A steel tray beside a gantry machine's left wall carries a cable chain, and three of these arms hold it up. Taking the wall beam's vertical outer face as datum, the tray's flat underside extends from 53 to 307 mm out. It lies 120 mm below the beam's top; the beam's side is 305 mm high. The arms stand 960 mm apart along a 2,400 mm tray. The most heavily loaded one takes about 400 N, centred 180 mm from the wall. Both neighbours are weldable steel, indoors in dust. Thirty arms are needed a year.

The arm is a short cantilever between two weldable steel pieces, so a length of S235 flat bar, sawn square and welded at both places, does the whole job. It needs no holes or further machining.

It is 306.7 mm long, which takes it to the tray's outer edge, so the full width of the tray is supported. The bar is 50.8 mm wide and 38.1 mm high. At the wall, 400 N x 180 mm = 72 N m, and the section modulus is 50.8 x 38.1² / 6 = 12,290 mm³, so the stress is 6 MPa. Strength doesn't set this section; a lighter bar would carry the tray too. The flat top gives the tray a 50.8 mm wide seat, with a straight edge on each side for the weld.

The model, in CadQuery:

```python
"""Tray arm. The origin is the bar's centre, 153.4 mm out from the wall beam's outer face; x runs along the bar, z is upright."""

import cadquery as cq

SHEET = 2.28
WALL_FACE = 3000
WALL_BEAM = (508, 304.8, 12.7, 25)
WALL_IN = WALL_FACE + SHEET
WALL_OUT = WALL_IN + WALL_BEAM[0]
Y_CHAIN_X = -3690
TRAY = (254, 76.2, 6.35)
TRAY_ARM = (50.8, 38.1)
TRAY_ARM_LENGTH = TRAY[0] / 2 - Y_CHAIN_X - WALL_OUT

result = cq.Workplane("XY").box(TRAY_ARM_LENGTH, *TRAY_ARM)
```
